Grippers drop battery cells over eleven lanes, and this plate leads them forward into the bins.

Datum: the plate's upper front edge, 42.3 mm above the table. Lengths run back along the slope.
- The plate falls toward the front at 5 degrees. The bins start 1 mm in front.
- Twelve HDPE dividers, 4 mm thick, stand upright at a pitch of 70 mm, the outermost 770 mm apart between centres. Each is slotted from its front end for 91.6 mm to take a 4 mm plate, and slides on from the rear.
- Cells land 49 to 140 mm back, from up to 10 mm above. They are 18.4 mm in diameter, 65 mm long, 47 g.
- Fixed posts stand on the table 230 mm back.
- Cells must roll without sticking or damage to their sleeves.

60 a year, dry room.

HDPE is slippery, gentle to the cells' sleeves, and welds to the HDPE dividers with hot air. The plate is one piece across all lanes, so the lanes keep a common slope. It is routed from 4 mm sheet.

It is 774 mm wide, which reaches the outer faces of the end dividers. At 170 mm long it extends 30 mm behind the last landing place and stays clear of the posts.

Plate and dividers are halved into each other. Twelve slots, 4.2 mm wide, run in from the rear edge and end 88.4 mm from the front; the two outermost are open to the side. The dividers' own slots end at 91.6 mm. The 3.2 mm of overlap is there because a router leaves round corners, here of 1.6 mm, which would otherwise keep the pieces from closing. The front 88 mm stays uncut and holds the plate together.

CAD program (build123d, mm):

```python
"""Chute floor."""

from build123d import *

BINS = 11
BIN_PITCH = 70
BIN_X0 = -242.5
BIN_X1 = BIN_X0 + BINS * BIN_PITCH
CHUTE_L = 170
CHUTE_T = 4
CUT = Mode.SUBTRACT


def span(a0, a1, b0, b1, r=0, mode=Mode.ADD):
    """A rectangle between limits."""
    with Locations(((a0 + a1) / 2, (b0 + b1) / 2)):
        RectangleRounded(abs(a1 - a0), abs(b1 - b0), r, mode=mode) if r else Rectangle(abs(a1 - a0), abs(b1 - b0), mode=mode)


LAP, ROUTED_R = 90, 1.6

half, root = (BIN_X1 - BIN_X0 + CHUTE_T) / 2, LAP - ROUTED_R
with BuildPart() as floor:
    with BuildSketch() as outline:
        span(-half, half, 0, CHUTE_L)
        with Locations((0, CHUTE_L)):
            with GridLocations(BIN_PITCH, 1, BINS + 1, 1):
                Rectangle(CHUTE_T + 0.2, 2 * (CHUTE_L - root), mode=CUT)
        fillet([v for v in outline.vertices() if abs(v.Y - root) < 0.01 and abs(v.X) < half - 1], ROUTED_R)
    extrude(amount=-CHUTE_T)

result = floor.part
```
